A pool robot is lifted out of the water by one handle on top of its plastic bonnet. The datum is the floor of the two pockets that the handle stands in; x runs along the robot; mm.

- Pockets: 11.1 along x and 25 across at the mouth, 10.6 and 24.5 at the floor, centred at x ±43.35. Their floors are 3 thick, with 4 mm holes at x ±43.75, y ±6.5. Screws, 3.5 x 16, come from below.
- The bonnet's surface lies 16 above the pocket floors.
- Water outlets rise at x ±51.7 and beyond.
- Lifted full of water, the robot pulls with 260 N, straight down.
- A hand takes it, or a round-topped pole hook that needs an opening 65 wide and 22 high above the bonnet.
- Top no higher than 90.
- Sun, chlorine and salt.
- 1,500 a year.

With both feet fixed and the load in the middle, a half ring carries the lift with little bending. Its outside radius is 48, which stays 3.7 clear of the outlets. It stands on short upright legs, and its top is at 54. Above the bonnet the opening is about 76 wide and 29 high.

I mould it in PP-GF30 as a U section, 24 wide and 8.5 deep with walls of about 3, open underneath. A solid bar would sink and cool slowly. Plain PP turns brittle in the sun, so the grade must be UV-stabilised. Bending at the crown is about 0.15 x 260 x 44 = 1,700 N mm, or roughly 20 MPa in this section.

Two screws enter each leg from below and bite about 13 deep; each carries 65 N of the direct pull. A third hole between them only cores the leg. The long edges on the outside of the ring are rounded by 2.5 for the hand. But the fingers pull on the two rims of the U, and there 2.5 would leave a flat only 0.3 wide with a sharp corner toward the hollow. So each rim, 2.8 thick, is rounded by 1.3 on both its corners instead.

CAD program (CadQuery, mm):

```python
"""Handle. A half ring of U section; its feet stand on z = 0."""

import cadquery as cq

WALL = 3
HANDLE_R = 48
HANDLE_DEPTH = 8.5
HANDLE_W = 24
HANDLE_FOOT = 6
HANDLE_RIM_R = 1.3  # on both corners of each rim, where the fingers pull
HANDLE_SCREWS = [(x * (HANDLE_R - HANDLE_DEPTH / 2), y * 6.5) for x in (1, -1) for y in (1, -1)]


def block(length, width, height, lean=0.6):
    """A drafted block that stands on z = 0."""
    return cq.Workplane("XY").rect(length, width).extrude(height, taper=lean)


def handle_arch(r):
    """A half round on short upright legs."""
    return (
        cq.Workplane("XZ")
        .moveTo(r, HANDLE_FOOT)
        .threePointArc((0, HANDLE_FOOT + r), (-r, HANDLE_FOOT))
        .lineTo(-r, 0)
        .lineTo(r, 0)
        .close()
        .extrude(2 * HANDLE_R, both=True)
    )


inner, height = HANDLE_R - HANDLE_DEPTH, HANDLE_FOOT + HANDLE_R + 1
hollow = handle_arch(HANDLE_R - WALL).intersect(block(3 * HANDLE_R, HANDLE_W - 2 * WALL, height))
# they fill the hollow's ends once the rims are rounded, and take the screws
legs = (
    handle_arch(HANDLE_R - WALL / 2)
    .intersect(block(3 * HANDLE_R, HANDLE_W - WALL, height))
    .cut(block(2 * inner + 1.2, HANDLE_W, height))
)
# the middle holes only core the legs
holes = (
    cq.Workplane("XY")
    .pushPoints(HANDLE_SCREWS + [(x * (HANDLE_R - HANDLE_DEPTH / 2), 0) for x in (1, -1)])
    .circle(2.9 / 2)
    .extrude(15.5, taper=0.6)
)
handle = (
    handle_arch(HANDLE_R)
    .cut(handle_arch(inner))
    .intersect(block(3 * HANDLE_R, HANDLE_W, height, lean=0.8))
    .edges()
    .filter(lambda e: e.Length() > 3 * HANDLE_R)
    .fillet(2.5)
    .cut(hollow)
    .edges()
    .filter(lambda e: 3 * inner < e.Length() < 3.3 * inner)
    .fillet(HANDLE_RIM_R)
    .union(legs)
    .cut(holes)
)

result = handle
```
